The front of a 3 kg floor robot rests on a small swivelling wheel, and this piece carries that wheel. Taking the swivel axis and the floor as datum, it turns without limit in a round well 44.4 mm across with an ABS roof at height 30; a steel stem 4 mm thick, knurled at its tip, comes down through the roof and ends at height 22.7. The wheel is 22 across and 14 wide and runs on a 3 mm steel pin, 20 long and knurled under its head, at height 11 and 8 behind the swivel axis. It carries up to 15 N, meets hair, grit and damp, and must help the wheel on to door sills instead of letting it butt against them. We need 50,000 a year.

The fork rubs on the well's roof and on every sill, and must grip two steel pins, so I mould it in acetal: slippery, tough and indifferent to damp.

A shallow cup, 41 mm across, leaves at least 1.5 mm to the well all round. Only a raised ring 7.2 across touches the roof, which keeps the friction close to the axis, so the wheel trails easily. The stem is pressed 7.3 mm deep into a central boss with 0.09 mm interference. The notch for the wheel also takes the boss's rear half below height 24.2, so the stem is gripped all round for 5.8 mm, and for its last 1.5 mm only from the front, where the wheel's load presses.

Two cheeks, 2.8 mm thick at their roots, stand 0.2 mm or a little more off the wheel and hold its pin in bores of 2.91, formed by side pins in the mould. The cheeks reach down to 4 mm above the floor and slope up ahead to about 11 mm at 21°, so they act as skids and lift the wheel up a sill, all but the last 4.8 mm. There the sill's edge meets the tread, and the wheel must roll up by itself. From a standstill that takes a push of about 1.5 times its load, 22 N at 15 N. A 3 kg robot then has only 14 N left on its drive wheels, whose tyres slip first. So as drawn the fork misses a need: the wheel still butts against the sill, and a robot that has stopped there cannot climb it. The skids must come down to 2 mm above the floor (SKID_Z = 2). They then slope at 25° and cover the tread down to that height, and the last step takes a push of 0.7 times the load, 10.5 N. That is still most of what the tyres can give, so the robot should take sills at a run as well. The cup's skirt is notched at the back, where the wheel would otherwise hit it.

CAD program (CadQuery, mm):

```python
"""Caster fork. Its cheeks are skids that lead the wheel up a sill."""

import cadquery as cq

WALL = 2
DRAFT = 0.5
GRIP = 0.045  # a side, in the press fits of stem and pin, which are also knurled
CORNER_R = WALL / 2
UNDER_Z = 10
CASTER_WELL_R = 22
CASTER_ROOF = 30
CASTER_R = 11
CASTER_W = 14
CASTER_TRAIL = 8
CHEEK_T = 2.8
SKID_Z = 4
STEM_D = 4
CASTER_PIN = (3, 20)


def up(z, y=0):
    return cq.Workplane("XY", origin=(0, y, z))


def hung(part, z):
    """The part, built up from the origin, turned to hang down from z."""
    return part.mirror("XY").translate((0, 0, z))


top, inner, skirt = CASTER_ROOF - 0.8, CASTER_W / 2 + 0.2, CASTER_R + 3.5
roof = top - WALL

skid = (
    cq.Sketch()
    .polygon(
        [
            (-20, top),
            (-20, UNDER_Z + 2),
            (1, SKID_Z),
            (CASTER_TRAIL + 4, SKID_Z),
            (20, UNDER_Z + 2),
            (20, top),
            (-20, top),
        ]
    )
    .vertices("<Y")
    .fillet(3)
    .reset()
)
cheeks = (
    up(0)
    .moveTo(inner + CHEEK_T / 2, 0)
    .rect(CHEEK_T, 50)
    .extrude(roof, taper=DRAFT)
    .mirror("YZ", union=True)
)
cheeks = (
    hung(cheeks, roof)
    .intersect(hung(up(0).circle(CASTER_WELL_R - 2.3).extrude(top, taper=1), top))
    .intersect(cq.Workplane("YZ", origin=(-20, 0, 0)).placeSketch(skid).extrude(40))
)
boss = hung(up(0).circle(4).extrude(roof - (2 * CASTER_R + 0.3), taper=DRAFT), roof)

fork = (
    hung(up(0).circle(CASTER_WELL_R - 1.5).extrude(top - skirt, taper=1), top)
    .cut(up(skirt).circle(CASTER_WELL_R - 3.6).extrude(roof - skirt, taper=1))
    .union(cheeks)
    .union(boss)
)

# The inside corners: all edges on the roof, and those where the cheeks meet the skirt.
fork = (
    fork.edges()
    .filter(
        lambda e: abs(e.Center().z - roof) < 0.01
        or (e.Center().z > skirt + 1 and abs(e.Center().y) > 10)
    )
    .fillet(CORNER_R)
)

fork = (
    fork.cut(up(skirt, 15).rect(2 * (inner + 0.3), 30).extrude(roof - 3 - skirt, taper=DRAFT))
    .union(up(top).circle(3.6).extrude(CASTER_ROOF - top))
    .cut(up(2 * CASTER_R).circle(STEM_D / 2 - GRIP).extrude(CASTER_ROOF - 2 * CASTER_R))
    .cut(
        cq.Workplane("YZ", origin=(-30, 0, 0))
        .moveTo(CASTER_TRAIL, CASTER_R)
        .circle(CASTER_PIN[0] / 2 - GRIP)
        .extrude(60)
    )
)

result = fork
```
